A sheet-steel door on an outdoor wall box turns on two short pins on one vertical axis, 100 mm apart, which lie in the rain outside the door's seal. Measured from the middle of each pin, the door's two curled knuckles run from 12.8 to 22.5 mm to either side, with the body's 25 mm knuckle between them, all with a 5.3 mm bore; the pin goes in along its axis once the door is held in place, and must not work out. The worst load comes when 40 N pushes the open door's edge, 273.5 mm from the axis, against a stop only 9.5 mm from it, which puts 40 x 273.5 / 9.5 / 2 = 576 N across each pin; 8,000 pins are needed a year.

Rain reaches the pin, so I use stainless steel 304, and it goes in greased. At 5 mm diameter it has 0.3 mm of play in the bores, which takes up the scatter of two welded hinges on one axis.

Shear is small: 576 N over two sections of 19.6 mm² is 15 MPa. Bending decides. If the load spreads evenly along the knuckles, the middle of the pin carries 3.3 N·m and about 270 MPa. Annealed 304 yields near 210 MPa, so the pin relies on wire hardened by drawing, and a sample must be tested.

The pin is 50 mm long with a 4 mm groove near each end for a standard E-clip. The grooves are centred 23.1 mm from the middle, just outside the knuckles, so the thinner section carries no bending. 

A header crops the wire and forms the 0.4 mm chamfers, which lead the pin into the bores, in one blow. The grooves are then rolled.

The part in OpenSCAD (millimetres):

```openscad
// Hinge pin.

$fn = 96;

PIN = 5;
HINGE_LENGTH = 45;
PIN_LENGTH = 50;
PIN_CHAMFER = 0.4;
CLIP_GROOVE = 4;
GROOVE_WIDTH = 0.75;
CLIP_PITCH = HINGE_LENGTH + 1.2;

// Half of the pin's outline, from the middle to the upper end
half_profile = [
    [PIN / 2, CLIP_PITCH / 2 - GROOVE_WIDTH / 2],
    [CLIP_GROOVE / 2, CLIP_PITCH / 2 - GROOVE_WIDTH / 2],
    [CLIP_GROOVE / 2, CLIP_PITCH / 2 + GROOVE_WIDTH / 2],
    [PIN / 2, CLIP_PITCH / 2 + GROOVE_WIDTH / 2],
    [PIN / 2, PIN_LENGTH / 2 - PIN_CHAMFER],
    [PIN / 2 - PIN_CHAMFER, PIN_LENGTH / 2],
    [0, PIN_LENGTH / 2]
];

rotate_extrude()
    polygon(concat(
        half_profile,
        [for (i = [len(half_profile) - 1 : -1 : 0])
            [half_profile[i][0], -half_profile[i][1]]]
    ));
```
